All supply lines of a robot arm enter through one piece at the back of its base. Positions are (y, z) from the waist axis and mounting face.

- It closes a window of y ±80, z 76 to 202. The flat face round it spans at least y ±96.5, z 61 to 225, with M5 threads at y ±89, z 74, 137 and 212.
- Two connectors at (38, 170) and (38, 104): 82 × 35 mm openings, M4 screws on 103 × 32 mm.
- Battery case at (−52, 112): 56 mm square opening, M3 screws 33 mm above and below its centre.
- Circuit board on four press-in spacers, 4.2 mm across, on 49 × 31 mm about (−47, 178).
- M5 earth screw at (60, 137); M12 air union at (16, 137).
- It takes the pull of plugs and comes off for service with everything still mounted.
- 1,500 a year, factory hall.

Everything here is a hole in one plane, so a flat laser-cut plate does the job. I choose mild steel S235 with 8 µm of zinc, clear-passivated, and no paint: paint under the earth lead's lug or between plate and base can break the protective earth, and a fault could then make the arm live. Bare circles round the screws of a painted back wouldn't do: they would lie about 0.08 mm below the paint, and a plate this stiff wouldn't bend far enough to touch the base. Zinc conducts all over, keeps rust off in a factory hall and needs no masking. The base's face must be bare metal too, so I ask its designer to keep paint off the whole flat face round the window, not just off what the plate covers: the plate can shift 0.25 mm on its screws and would then ride up on the paint's edge.

The thickness is 5 mm because the connectors, battery case and earth lead screw straight into it. An M4 thread gets seven turns and an M5 six. Only the air union then needs a nut behind the plate, and it all comes away as one unit.

The outline is 192 × 158 mm with 5 mm corners. It overlaps the window by 16 mm at the sides, 12 below and 20 above, enough for the six clearance holes. Between the battery opening and the connector openings 21 mm of plate remain, with the connectors' inner screws in the middle. The 31 mm between the two connector openings hold the air union and earth screw. The small threads are drilled and tapped after cutting and before plating, to tolerance 6G, which leaves room for the zinc.

The model, in OpenSCAD:

```openscad
/*
Connector panel, lying flat: x and y are the brief's y and z, the outside is at z = 0 and the side toward the base at z = 5.

It is zinc-plated and never painted, because it carries the protective earth from the lug to the base.
*/

$fn = 96;

PANEL_T = 5;
PANEL_HALF = 96;
PANEL_Z = [64, 222];
PANEL_R = 5;
WINDOW_R = 2;
SOCKETS = [[38, 170], [38, 104]];  // power, signal; size 16B bulkhead housings
SOCKET_CUT = [82, 35];
SOCKET_HOLES = [103, 32];
BATTERY_AT = [-52, 112];
BATTERY_CUT = 56;
BATTERY_HOLES = 66;
BOARD_AT = [-47, 178];
EARTH_AT = [60, 137];
BOARD_HOLES = [for (u = [-24.5, 24.5], v = [-15.5, 15.5]) [u, v]];
PANEL_SCREWS = [for (y = [-89, 89], z = [74, 137, 212]) [y, z]];
AIR_INLET_AT = [16, 137];
UNION_HOLE = 12.5;

// hole diameters
PANEL_SCREW_HOLE = 5.5;  // M5 clearance
SOCKET_THREAD = 4;
BATTERY_THREAD = 3;
EARTH_THREAD = 5;
BOARD_HOLE = 4.2;


module oblong(size, r) {
    offset(r) offset(delta = -r) square(size, center = true);
}

module holes(points, d) {
    for (p = points) translate(p) circle(d = d);
}

module panel_outline() {
    translate([0, (PANEL_Z[0] + PANEL_Z[1]) / 2])
        oblong([2 * PANEL_HALF, PANEL_Z[1] - PANEL_Z[0]], PANEL_R);
}

module socket_opening() {
    oblong(SOCKET_CUT, WINDOW_R);
    holes([for (i = [-1, 1], k = [-1, 1]) [i * SOCKET_HOLES[0] / 2, k * SOCKET_HOLES[1] / 2]], SOCKET_THREAD);
}

module battery_opening() {
    oblong([BATTERY_CUT, BATTERY_CUT], WINDOW_R);
    holes([for (k = [-1, 1]) [0, k * BATTERY_HOLES / 2]], BATTERY_THREAD);
}

module panel() {
    linear_extrude(PANEL_T)
        difference() {
            panel_outline();
            for (at = SOCKETS) translate(at) socket_opening();
            translate(BATTERY_AT) battery_opening();
            holes(PANEL_SCREWS, PANEL_SCREW_HOLE);
            holes([EARTH_AT], EARTH_THREAD);
            translate(BOARD_AT) holes(BOARD_HOLES, BOARD_HOLE);
            holes([AIR_INLET_AT], UNION_HOLE);
        }
}

panel();
```
